Please design the floor of a folding quadcopter's hub. Datum is its centre, x right, y to the tail, in mm.

- Arm blocks, 56 wide, stand on the four diagonals from 124 to 166 out. Knurled bushes, 6.08 across, press in at (out, across) (160, −20), (154.5, 22) and (128.8, ±22), the same every 90°.
- The body above, 192 square, takes M3 at (0 and ±52, ±88.5) and (±88.5, ±52).
- Leg brackets below: M3 at (±68.5 and ±88, ±22.5).
- Power board above: M3 at (±24, 33 and 77); it needs air from below.
- Camera plate: press nuts for 4.2 holes at (±31, 15 and −47). Its leads come up near the nose.

Each arm brings 7.4 N m, shared with a roof plate 48 above. A radio receiver sits between the two. Outdoor use, 100 a year.

Sharing the arm's moment with the roof turns it into a pull or push of 7.4 / 0.0495 = 150 N along the plate. Across two bush holes an ear keeps (56 − 12) x 1.5 = 66 mm², so the stress is about 2 MPa and 1.5 mm is enough. Alone, the same plate would see 7400 / (44 x 1.5² / 6) = 450 MPa in bending there.

Phenolic laminate insulates the power board's surroundings and does not screen the receiver, as carbon would. All features are through-cuts, so one routing and drilling set-up makes it.

The outline is a 200 mm square with four ears, 56 mm wide and ending 166 mm out. Radii of 25 mm lead the ears into the sides. Windows take out weight where no screw stands: 54 mm square over the camera plate, 38 x 34 mm under the board for air, and 22 x 34 mm between each bracket's screws. A 42 x 8 mm slot near the nose passes the camera's leads. Four further M3 holes lie on an 87 mm square.

The model, in FreeCAD:

```python
"""Bottom plate."""

import math
import FreeCAD as App
import Part
from FreeCAD import Vector

M3_CLEAR = 3.4
PRESS_NUT_HOLE = 4.2
PLATE_T = 1.5
PLATE = 200
ARMS = {"rear right": 45, "rear left": 135, "front left": 225, "front right": 315}
EAR_W, EAR_END, EAR_R, EAR_BLEND = 56, 166, 4, 25
WALL_SCREW, WALL_PITCH = 88.5, 52
SPARE_PITCH = 87
WIRE_SLOT_W, WIRE_SLOT_L, WIRE_SLOT_Y = 8, 42, -68
BAY_WINDOW, BAY_WINDOW_R = 54, 8  # over the payload plate
LEG_WINDOW, VENT, VENT_Y = (22, 34), (38, 34), 42  # over the leg brackets and under the distribution board
BUSH_D = 6
SEAM = 160
PIVOT = (0, -20)
BLOCK_SCREWS = [(-5.5, 22), (-31.2, 22), (-31.2, -22)]
LEG_X = 77.5
FLANGE_HOLES = [(x, y) for x in (-9, 10.5) for y in (-22.5, 22.5)]
PAYLOAD_Y = -16
PAYLOAD_PITCH = 62
CORNER_R = 3
BOARD_Y = 55
BOARD_SCREW = (24, 22)


def turned(point, degrees):
    x, y, a = *point, math.radians(degrees)
    return x * math.cos(a) - y * math.sin(a), x * math.sin(a) + y * math.cos(a)


def square(pitch, y=0):
    return [(i * pitch / 2, y + j * pitch / 2) for i in (-1, 1) for j in (-1, 1)]


def corners(shape, points):
    middles = [Vector(x, y, PLATE_T / 2) for x, y in points]
    return [e for e in shape.Edges if any(e.CenterOfMass.distanceToPoint(m) < 0.01 for m in middles)]


def mirrored(x, y):
    return [(i * x, j * y) for i in (-1, 1) for j in (-1, 1)]


CORNER_HOLES = [turned((SEAM + x, y), a) for a in ARMS.values() for x, y in (PIVOT, *BLOCK_SCREWS)]
END_HOLES = [(x, y) for y in (-WALL_SCREW, WALL_SCREW) for x in (-WALL_PITCH, 0, WALL_PITCH)]
SIDE_HOLES = [(y, x) for x, y in END_HOLES]
FLOOR_HOLES = END_HOLES + [(x, y) for x, y in SIDE_HOLES if y]
LEG_HOLES = [(side * (LEG_X + x), y) for side in (-1, 1) for x, y in FLANGE_HOLES]
PAYLOAD_HOLES = square(PAYLOAD_PITCH, PAYLOAD_Y)
BOARD_HOLES = [(x, BOARD_Y + y) for x, y in mirrored(*BOARD_SCREW)]
EAR_CORNERS = [turned((EAR_END, side * EAR_W / 2), a) for a in ARMS.values() for side in (-1, 1)]
EAR_OFFSET = EAR_W / math.sqrt(2)


def block(width, length, x=0, y=0):
    return Part.makeBox(width, length, PLATE_T, Vector(x - width / 2, y - length / 2, 0))


def ears(width, reach):
    ear = block(reach, width, reach / 2)
    return [ear.rotated(Vector(0, 0, 0), Vector(0, 0, 1), a) for a in ARMS.values()]


def window(width, length, r, x, y):
    box = block(width, length, x, y)
    return box.makeFillet(r, [e for e in box.Edges if e.BoundBox.ZLength > PLATE_T / 2])


def holes(points, d):
    return [Part.makeCylinder(d / 2, PLATE_T, Vector(x, y, 0)) for x, y in points]


plate = block(PLATE, PLATE).fuse(ears(EAR_W, EAR_END)).removeSplitter()
plate = plate.makeFillet(EAR_R, corners(plate, EAR_CORNERS))
plate = plate.makeFillet(EAR_BLEND, corners(plate, mirrored(PLATE / 2 - EAR_OFFSET, PLATE / 2) + mirrored(PLATE / 2, PLATE / 2 - EAR_OFFSET)))

cuts = [
    window(BAY_WINDOW, BAY_WINDOW, BAY_WINDOW_R, 0, PAYLOAD_Y),
    window(*LEG_WINDOW, BAY_WINDOW_R, -LEG_X, 0),
    window(*LEG_WINDOW, BAY_WINDOW_R, LEG_X, 0),
    window(*VENT, BAY_WINDOW_R, 0, VENT_Y),
    window(WIRE_SLOT_L, WIRE_SLOT_W, CORNER_R, 0, WIRE_SLOT_Y),
]
cuts += holes(FLOOR_HOLES + LEG_HOLES + BOARD_HOLES + square(SPARE_PITCH), M3_CLEAR)
cuts += holes(PAYLOAD_HOLES, PRESS_NUT_HOLE)
cuts += holes(CORNER_HOLES, BUSH_D)

result = plate.cut(cuts)
Part.show(result)
```
